A flexible plastic liner guards the hoses inside a robot's hollow wrist. Its smooth end cuffs, 44 mm outside, must turn and slide freely, or the wrist would wind the liner up. Please design the guide for a cuff.

It sits in a steel bore of 52 mm. Count depth from the bore's mouth: the cuff's end rests about 25 mm in and moves a few millimetres, and there is room to 40 mm. Gear teeth surround the mouth, so stay clear of it. The steel is as little as 4 mm thick there and carries a bearing outside, so it must not be strained.

Just outside the mouth the liner bends away in an arc of about 82 mm radius. Speed is up to about 150 rpm, the load only the hoses' side push, with grease from the gears nearby. Two per robot, 800 a year.

The cuff turns slowly under a light push, with grease about. A plain bush does that, and phosphor bronze is kind to the plastic and keeps running when the grease is thin. It is a simple ring, so it is turned from bar.

The bore is 44.5 mm, a quarter of a millimetre clear all round. The outside is 51.9 mm, for bonding: a press fit would swell the thin steel under its bearing.

It starts 3 mm inside the mouth, behind the teeth, and is 29.5 mm long, so it reaches past the cuff's end with travel to spare.

The liner leaves at an angle, and a sharp edge would saw through it. Over the last 13 mm the bore opens from 44.5 to 50.5 mm, so the liner rolls onto bronze. This mouth is one smooth curve, rounded into the end face and polished. Five short cones through the same points would meet each other and the end face in ridges of up to 34 degrees, just where the liner rubs. A 2 mm chamfer at the inner end keeps the cuff from catching.

CAD program (build123d, mm):

```python
"""Liner bush. Z runs along the bore and out of its mouth, which lies at z = -30.5; the bush's flared end is at z = -33.5."""

from build123d import *


def corners(points):
    """Each corner of a closed outline with the ways to its neighbours and its radius or chamfer."""
    for before, p, after in zip(points[-1:] + points[:-1], points, points[1:] + points[:1]):
        at = Vector(*p[:2])
        yield at, (Vector(*before[:2]) - at).normalized(), (Vector(*after[:2]) - at).normalized(), p[2] if len(p) > 2 else 0


def chamfered(profile):
    """A turned profile of (diameter, z, chamfer) as (radius, z) points."""
    out = []
    for at, back, on, c in corners([(p[0] / 2, *p[1:]) for p in profile]):
        out += [at + back * c, at + on * c] if c else [at]
    return [(p.X, p.Y) for p in out]


WRIST_BORE = 52
LINER = (40, 44)
LINER_RUN, LINER_MOUTH = LINER[1] + 0.5, -33.5
LINER_BUSH = [(LINER_RUN, -63, 2), (WRIST_BORE - 0.1, -63, 0.5), (WRIST_BORE - 0.1, LINER_MOUTH), *((LINER_RUN + flare, LINER_MOUTH - back) for flare, back in ((6, 0), (4.2, 0.6), (2.8, 2), (1.4, 5), (0.4, 9), (0, 13)))]


points = chamfered(LINER_BUSH)  # the last six lie on the mouth's curve
with BuildPart() as bush:
    with BuildSketch(Plane.XZ):
        with BuildLine():
            Polyline(points[-1], *points[:-5])
            Spline(*points[-6:], tangents=((-1, 0), (0, -1)))  # runs smoothly from the end face into the bore; polished
        make_face()
    revolve(axis=Axis.Z)

result = bush.part
```
